- Joins a circuit board to a car harness plug; five stand side by side in each drive, at 2.54 mm pitch or more.
- Datum: centre of the plastic pocket that holds it, x toward the plug, z = 0 at the slot's floor.
- Pocket: 2.0 mm long, between a comb and the housing's wall, each 1.5 mm thick. Both have slots 0.63 mm deep, 0.59 mm wide at the floor and 0.66 mm at the top.
- Plug: takes a 0.63 mm square pin that reaches 8 to 9 mm past the wall's outer face.
- Board: underside at z 0.63, 1.6 mm thick, 1.3 mm hole at x −4.0, soldered on top.
- The plug's push and pull must not reach the solder.
- Carries up to 0.5 A; −40 to +85 °C.
- 3,000,000 a year.

Three million a year calls for a progressive die. Brass C260 strip, 0.63 mm thick, cut 0.63 mm wide gives the square pin without further forming. Tin protects it and takes the solder.

Shoulders 2.0 mm long fill the pocket, so comb and wall take the plug's force in both directions. They are 1.9 mm wide, which still leaves 0.64 mm to the next terminal. The 0.63 mm pin is a press fit in the lower part of the slots.

The pin runs 11 mm from the pocket's centre and so stands 8.5 mm past the wall. At the other end the tail bends up with a 0.2 mm inside radius and passes through the board, with 1.4 mm left above it for the solder. The radius is this small so that the board seats: at 0.6 mm the inside of the bend would foul the edge of the 1.3 mm hole and hold the board 0.11 mm too high, while 0.2 mm clears the edge by 0.05 mm. The strip is quarter-hard, and C260 of that temper bends that tightly.

Both ends narrow by 0.15 mm a side over 0.6 mm. The die can cut this wedge in the flat, and it guides the pin into the plug and the tail into its hole.

The model, in FreeCAD:

```python
"""Terminal."""

import math

import FreeCAD as App
import Part
from FreeCAD import Vector

WALL = 1.5
RIGHT = 34
PIN = 0.63
PIN_L = 11
PIN_BEND = 0.2  # inside radius, clear of the edge of the board's hole
TAIL_X = 27.5
TAIL_H = 3.6
SHOULDER_L = 2
SHOULDER_W = 1.9
POINT_L = 0.6
POINT = 0.15
PIN_X = RIGHT - WALL - SHOULDER_L / 2


def terminal_corners(tail):
    """Half of the terminal's flat outline, from the tail to the pin's lead-in."""
    return [(tail, PIN / 2), (-SHOULDER_L / 2, PIN / 2), (-SHOULDER_L / 2, SHOULDER_W / 2), (SHOULDER_L / 2, SHOULDER_W / 2),
            (SHOULDER_L / 2, PIN / 2), (PIN_L - POINT_L, PIN / 2), (PIN_L, PIN / 2 - POINT)]


def prism(points, direction):
    """A closed outline through the points, extruded along direction."""
    return Part.Face(Part.makePolygon(points + points[:1])).extrude(direction)


# A square pin with shoulders, pressed into the base's slots; its pointed tail is bent up through the board
knee = TAIL_X - PIN_X + PIN / 2
half = terminal_corners(knee + PIN_BEND)
outline = half + [(x, -y) for x, y in half[::-1]]
pin = prism([Vector(x, y, 0) for x, y in outline], Vector(0, 0, PIN))

side = -PIN / 2
center = Vector(knee + PIN_BEND, side, PIN + PIN_BEND)
diagonal = Vector(-math.sqrt(0.5), 0, -math.sqrt(0.5))
p1 = Vector(knee + 1, side, 0)
p2 = Vector(knee + PIN_BEND, side, 0)
p3 = Vector(knee - PIN, side, PIN + PIN_BEND)
p4 = Vector(knee - PIN, side, TAIL_H)
p5 = Vector(knee, side, TAIL_H)
p6 = Vector(knee, side, PIN + PIN_BEND)
p7 = Vector(knee + PIN_BEND, side, PIN)
p8 = Vector(knee + 1, side, PIN)
tail_wire = Part.Wire([
    Part.LineSegment(p1, p2).toShape(),
    Part.Arc(p2, center + diagonal * (PIN + PIN_BEND), p3).toShape(),
    Part.LineSegment(p3, p4).toShape(),
    Part.LineSegment(p4, p5).toShape(),
    Part.LineSegment(p5, p6).toShape(),
    Part.Arc(p6, center + diagonal * PIN_BEND, p7).toShape(),
    Part.LineSegment(p7, p8).toShape(),
    Part.LineSegment(p8, p1).toShape(),
])
tail = Part.Face(tail_wire).extrude(Vector(0, PIN, 0))

bevel = prism(
    [
        Vector(knee - 2 * PIN, PIN / 2, TAIL_H - POINT_L),
        Vector(knee - 2 * PIN, PIN / 2, TAIL_H),
        Vector(knee - 2 * PIN, PIN / 2 - POINT, TAIL_H),
    ],
    Vector(4 * PIN, 0, 0),
)

result = pin.fuse(tail).removeSplitter()
result = result.cut(bevel).cut(bevel.mirror(Vector(0, 0, 0), Vector(0, 1, 0)))
Part.show(result)
```
